Four of these carry the jaw mechanism of a robot's gripper below its roof, 1,600 a year in all. The roof's underside is the datum; the top of the beam that carries the jaws lies 173 mm below it, and the posts stand at the corners of a rectangle of 190 × 196 mm. An M10 screw comes down through the roof and reaches 18 mm into each post, and another comes up through the beam and reaches in 20 mm. Beam, jaws and core weigh up to 60 kg and are swung sideways at up to 1 g.

Each post takes a quarter of the side load, 60 × 9.81 / 4 = 147 N. That is little for any bar, so stiffness and a square seat matter more than strength.

I use drawn 40 mm bar of aluminium 6061-T6. Its outside needs no work; it is only faced to 173 mm and tapped at both ends. With both ends held square, it sways 147 × 173³ / (12 × 69,000 × 125,700) = under 0.01 mm. The wide end faces keep it square under a single screw, and 15 mm of metal stay round each thread.

The M10 threads run 23 mm deep, beyond the tips of both screws. The screws themselves engage for about twice their diameter, which suits aluminium. All four posts must be equally long, or the beam would be strained when it is screwed up.

The model, in OpenSCAD:

```openscad
// Post, upright as fitted. The roof's underside, the datum, is at z = -32, and the beam's top at z = -205.

$fn = 96;

PITCH = 1.5;  // M10
DRILL_POINT = 0.3;  // height of a 118 degree point, in diameters

BOX_TOP = -20;
ROOF_UNDER = BOX_TOP - 12;
BEAM_TOP = -205;
POST_R = 20;
CHAMFER = 1;

// Thread for a screw that goes grip deep, down from z = 0: tapped two pitches further, drilled three more.
module tapped(size, grip, pitch) {
    d = size - pitch;
    deep = grip + 5 * pitch;
    tap_deep = grip + 2 * pitch;
    above = 2;
    rotate_extrude()
        polygon([
            [0, -deep - DRILL_POINT * d],
            [d / 2, -deep],
            [d / 2, -tap_deep],
            [size / 2, -tap_deep],
            [size / 2, above],
            [0, above]
        ]);
}

module post() {
    rotate_extrude()
        polygon([
            [0, BEAM_TOP],
            [POST_R - CHAMFER, BEAM_TOP],
            [POST_R, BEAM_TOP + CHAMFER],
            [POST_R, ROOF_UNDER - CHAMFER],
            [POST_R - CHAMFER, ROOF_UNDER],
            [0, ROOF_UNDER]
        ]);
}

difference() {
    post();
    translate([0, 0, ROOF_UNDER]) tapped(10, 20, PITCH);
    translate([0, 0, BEAM_TOP]) rotate([180, 0, 0]) tapped(10, 20, PITCH);
}
```
